- Insulates the inner face of a steel cabinet wall behind a cooling coil, so that less moisture condenses outside. The air inside is damp and cold, or up to 80 °C.
- Datum: y = 0 at the cabinet's front, z = 0 at the floor.
- Free wall: y = 30 to 425, z = 381 to 1,323.
- On the wall already, or fitted first:
  - a stiffening channel, y = 181 to 271, z = 416 to 856;
  - five nuts for the front panel's screws, 8.7 mm across, at y = 38, z = 391, 624, 843, 1,062 and 1,295;
  - a pocket for the lead, y = 277 to 408, z = 385 to 600;
  - a control box, y = 192 to 374, from z = 1,078 up past the top;
  - cable clips riveted at (y, z) = (345, 929), (316, 729), (257, 971) and (178, 971), each reaching 20 mm from its rivet.
- One person fits it by hand, once per cabinet: 300 a year.

Closed-cell foam suits damp air, because it does not soak. Ordinary polyethylene foam and rubber-based adhesive can soften at 80 °C, though, so the order must name a foam and an adhesive rated for that heat. The foam must also be free of PVC, which gives off hydrogen chloride under the laser. I use a self-adhesive sheet 3 mm thick, 370 × 935 mm, in one piece so that there are no seams to line up. Its front edge lies at y = 50, 7.65 mm clear of the nuts.

The cut-outs follow what stands on the wall. Channel, pocket and control box get 2 mm of play, and each clip a 48 mm round hole, 4 mm more than its reach. Behind the pocket only a 10 mm strip of foam would remain; it would tear as the backing comes off, so that cut-out runs out through the rear edge. The one for the control box stops at y = 376: the 44 mm of foam behind it is wide enough to peel whole, and a cut-out through the rear edge would leave another 44 × 244 mm of wall bare.

The wall stays bare at these places, which is the price of fitting the lining round them. A laser cuts the outline without a die, which suits an intricate shape at 300 a year. All nine outer corners have a 2 mm radius, so they lift less easily. Rounding only the sheet's own corners would leave six sharp ones, where the cut-outs meet its edges or each other.

The model, in CadQuery:

```python
"""Right lining, lying flat: the origin is the middle of the face glued to the wall, and y runs up the cabinet."""

import cadquery as cq

D = 430
RECESS_Z = (385, 600)
FOAM_T = 3
LINING_Y, LINING_Z, FOAM_R = (50, 420), (RECESS_Z[0], 1320), 2
HANDLE_Y = 226
HANDLE_Z = 636
STIFFENER = (90, 440)
BOX_Y = (192, 374)
BOX_Z = (1078, 1417)
CLIP_RIVETS = [(345, 929), (316, 729), (291, 259), (257, 971), (178, 971)]  # the third lies below the lining and cuts nothing


def mid(span):
    return (span[0] + span[1]) / 2


def length(span):
    return span[1] - span[0]


def on_lining(y, z):
    """The cabinet's y and z as a point on the flat lining, whose x runs towards -y."""
    return mid(LINING_Y) - y, z - mid(LINING_Z)


def cutter(y, z, w, h, radius=1):
    return (
        cq.Workplane("XY")
        .box(w, h, 10)
        .edges("|Z")
        .fillet(radius)
        .translate((*on_lining(y, z), 0))
    )


def side_window(spans, more=0):
    return cutter(*map(mid, spans), length(spans[0]) + 2 * more, length(spans[1]) + 2 * more)


def foam(w, h):
    return (
        cq.Workplane("XY")
        .box(w, h, FOAM_T, centered=(True, True, False))
        .edges("|Z")
        .fillet(FOAM_R)
    )


clip_holes = (
    cq.Workplane("XY", origin=(0, 0, -1))
    .pushPoints([on_lining(y, z) for y, z in CLIP_RIVETS])
    .circle(48 / 2)
    .extrude(FOAM_T + 2)
)

result = (
    foam(length(LINING_Y), length(LINING_Z))
    .cut(cutter(HANDLE_Y, HANDLE_Z, STIFFENER[0] + 4, STIFFENER[1] + 4))
    .cut(side_window(((HANDLE_Y, D), RECESS_Z), 2))
    .cut(side_window((BOX_Y, BOX_Z), 2))
    .cut(clip_holes)
)

# The outer corners that the cut-outs leave, in the cabinet's y and z
CUT_CORNERS = [
    (BOX_Y[0] - 2, LINING_Z[1]),
    (BOX_Y[1] + 2, LINING_Z[1]),
    (LINING_Y[1], RECESS_Z[1] + 2),
    (HANDLE_Y + STIFFENER[0] / 2 + 2, RECESS_Z[1] + 2),
    (HANDLE_Y - 2, HANDLE_Z - STIFFENER[1] / 2 - 2),
    (HANDLE_Y - 2, LINING_Z[0]),
]
for y, z in CUT_CORNERS:
    corner = cq.selectors.NearestToPointSelector((*on_lining(y, z), FOAM_T / 2))
    result = result.edges(corner).fillet(FOAM_R)
```
